- The covering that makes an iron wedge seal a water pipe, protects the iron and cushions the stem's nut.
- Datum: pipe axis (Y) crosses stem axis (Z), valve shut.
- Iron core: faces lean 7°, 5.4 mm from mid-plane at z = −50; sole at z = −45.6; 109 mm wide; dished inside the seat ring; a T-slot 58 × 12 mm from z = 59 with a 34 mm opening.
- Body, as-cast and coated: seats lean 7°, 8.75 mm from mid-plane at z = −50; floor at z = −49.75; pocket 115.5 mm wide.
- Nut in the slot: plate 52 × 39 × 7 mm, 28 mm neck; needs about 1 mm of play.
- Two plastic guide shoes on the core's tongues, to be bonded in.
- 12.6 kN of water thrust; 14 kN down through the nut.
- Water to 70 °C with sand; seats may be 0.5 mm out a side.
- Yearly need: 4,000.

Seats that can be 0.5 mm out need a thick, soft face. EPDM suits warm water, and it is pressed and vulcanised round the primed core, with the mould holding the core by its shoes so that no iron is left bare.

At the seats the rubber is 4.2 mm thick and stands 0.85 mm past the coated iron, a squeeze of 20 %. A seat 0.5 mm too far back still leaves 0.35 mm. The sole, which closes on the floor, is 5 mm thick and squeezed by the same 0.85 mm.

Elsewhere 2 mm is enough to keep water off. The sides stay 1.5 mm clear of the bare pocket wall so they don't drag.

The slot is lined with 2 mm, leaving 54 × 8 mm for the nut. Its floor carries 14 kN on about 1,500 mm², or 9 MPa. In the 1 mm beds under the shoes the rubber bonds plastic to iron.

The model, in CadQuery:

```python
"""Wedge rubber."""

import cadquery as cq
from math import radians, sqrt, tan

DRAFT = 1.2
BORE = 100
POCKET_X = 58
POCKET_Y = 24
POCKET_R = 42
SEAT_Y = 9
SEAT_ANGLE = 7
SEAT_FILLET = 3
SIDE_GAP, WEDGE_TOP, WEDGE_CORNER, SQUEEZE = 1.5, 60, 45, 0.6  # the epoxy on the seats adds 0.25 of squeeze
SEAT_RUBBER, SOLE_RUBBER, SKIN, DISH_R, DISH_RIB, WEB = 4.2, 5, 2, 36, 24, 15
LUG = (41, 18, 38, 80)  # half length, half width, bottom, top
SHOE_IN, SHOE_OUT, SHOE_W, SHOE_L, SHOE_Z, SHOE_DRAFT = 55.5, 67, 14, 46, -8, 0.6  # centred on the water's thrust as the wedge unseats
SHOE_WALL, SHOE_BED, SHOE_RIB, SHOE_RIB_PITCH, TONGUE_ROOT = 2, 1, 2.5, 13, 44
BLOCK_Z = 61
BLOCK_W = 52
BLOCK_T = 7
BLOCK_H = 22
NECK_D = 28
SLOT_PLAY = 1


def seat_y(z):
    """Half the gap between the two seats at height z."""
    return SEAT_Y + (z + BORE / 2) * tan(radians(SEAT_ANGLE))


def drafted(sketch, plane, depth, taper):
    """The sketch raised from the plane by depth, its sides leaning in by the taper."""
    foot = sketch.reset().faces().val().outerWire()
    end = foot.offset2D(-abs(depth) * tan(radians(taper)), "intersection")[0]
    solid = cq.Solid.makeLoft([foot, end.moved(cq.Location((0, 0, depth)))])
    return cq.Workplane(obj=solid.moved(plane.location))


def trough(half, low, top, corner):
    """An upright outline with a flat floor and two round lower corners."""
    return (
        cq.Sketch()
        .push([(0, (low + top) / 2)])
        .rect(2 * half, top - low)
        .reset()
        .vertices("<Y")
        .fillet(corner)
        .reset()
    )


def tongue(less, corner, edge, root=TONGUE_ROOT):
    """The guide on the wedge's +X side, so much smaller all round than the outside of its shoe."""
    outline = cq.Sketch().rect(SHOE_W - 2 * less, SHOE_L - 2 * less).vertices().fillet(corner)
    plane = cq.Plane.named("YZ", (root, 0, SHOE_Z))
    guide = drafted(outline, plane, SHOE_OUT - less - root, SHOE_DRAFT)
    return guide.faces(">X").edges().fillet(edge)


def gate(seat=0, sole=0, skin=0):
    """The wedge without its tongues, less so much at its seats, at its sole and elsewhere."""
    top, low = WEDGE_TOP - skin, sole - BORE / 2 - SQUEEZE
    upright = cq.Plane.named("XZ")

    r, x = DISH_R + skin, DISH_RIB / 2 - skin
    h = sqrt(r**2 - x**2)
    segment = cq.Workplane().moveTo(x, h).lineTo(x, -h).threePointArc((r, 0), (x, h)).close().val()
    dish = cq.Sketch().face(segment).vertices().fillet(5 + skin)
    dishes = (
        drafted(dish, cq.Plane.named("XZ", (0, skin - WEB / 2, 0)), POCKET_Y - 6, -10)
        .faces(">Y")
        .edges()
        .fillet(1 + skin)
        .mirror("YZ", union=True)
        .mirror("XZ", union=True)
    )

    outline = trough(POCKET_X - SIDE_GAP - skin, low, top, POCKET_R - SIDE_GAP - skin)
    outline = outline.vertices(">Y").fillet(WEDGE_CORNER - skin)
    left = [(seat - SQUEEZE - seat_y(z), z) for z in (top + 2, low - 2)]
    seats = (
        cq.Workplane("YZ")
        .polyline(left + [(-y, z) for y, z in left[::-1]])
        .close()
        .extrude(POCKET_X + 5, both=True)
    )
    wedge = (
        drafted(outline, upright, POCKET_Y + 5, DRAFT)
        .mirror("XZ", union=True)
        .intersect(seats)
        .faces("<Y or >Y")
        .edges()
        .fillet(SEAT_FILLET - skin / 2)
    )

    x, y, z0, z1 = LUG
    lug = cq.Sketch().rect(2 * (x - skin), z1 - z0 - 2 * skin).vertices().fillet(6 - skin)
    lug_plane = cq.Plane.named("XZ", (0, 0, (z0 + z1) / 2))
    wedge = wedge.union(drafted(lug, lug_plane, y - skin, DRAFT).mirror("XZ", union=True))
    wedge = wedge.cut(dishes)

    # the T-slot, in which the wedge nut floats along the pipe
    block, neck = BLOCK_W / 2 + SLOT_PLAY + skin, NECK_D / 2 + SLOT_PLAY + skin
    floor = BLOCK_Z - skin
    roof, end = floor + BLOCK_T + SLOT_PLAY + 2 * skin, floor + BLOCK_H + 5
    slot = (
        cq.Sketch()
        .polygon([
            (-block, floor), (block, floor), (block, roof), (neck, roof), (neck, end),
            (-neck, end), (-neck, roof), (-block, roof), (-block, floor),
        ])
        .vertices("<X or >X")
        .fillet(SLOT_PLAY + skin)
        .reset()
        .vertices(cq.selectors.BoxSelector((-neck - 0.5, roof - 0.5, -1), (neck + 0.5, roof + 0.5, 1)))
        .fillet(1.5)
        .reset()
    )
    if skin:
        cutter = drafted(slot, upright, POCKET_Y, -DRAFT).mirror("XZ", union=True)
    else:  # its rubber lining is flat
        cutter = cq.Workplane("XZ").placeSketch(slot).extrude(POCKET_Y, both=True)
    return wedge.cut(cutter)


def both_sides(shape):
    return shape.union(shape.rotate((0, 0, 0), (0, 0, 1), 180))


def iron_tongue():
    return tongue(SHOE_WALL + SHOE_BED, 3.5, 2)


def rubber_tongue():
    return tongue(SHOE_WALL / 2, 3, 2)


def shoe_outside():
    return tongue(0, 2, 1.5, SHOE_IN)


def make_wedge_core():
    return gate(SEAT_RUBBER, SOLE_RUBBER, SKIN).union(both_sides(iron_tongue()))


def make_guide_shoe():
    """A cap whose ribs sit on the iron tongue; rubber fills the beds between them and bonds it."""
    depth = TONGUE_ROOT - SHOE_OUT
    spine = cq.Sketch().rect(SHOE_RIB, SHOE_L)
    ribs = drafted(spine, cq.Plane.named("YZ", (SHOE_OUT, 0, SHOE_Z)), depth, SHOE_DRAFT)
    for z in (-SHOE_RIB_PITCH, 0, SHOE_RIB_PITCH):
        rib = cq.Sketch().rect(SHOE_W, SHOE_RIB)
        ribs = ribs.union(drafted(rib, cq.Plane.named("YZ", (SHOE_OUT, 0, SHOE_Z + z)), depth, SHOE_DRAFT))
    beds = tongue(SHOE_WALL, 2.5, 2).cut(ribs)
    return shoe_outside().cut(beds).cut(iron_tongue())


result = (
    gate()
    .union(both_sides(rubber_tongue()))
    .cut(make_wedge_core())
    .cut(both_sides(make_guide_shoe()))
)
```
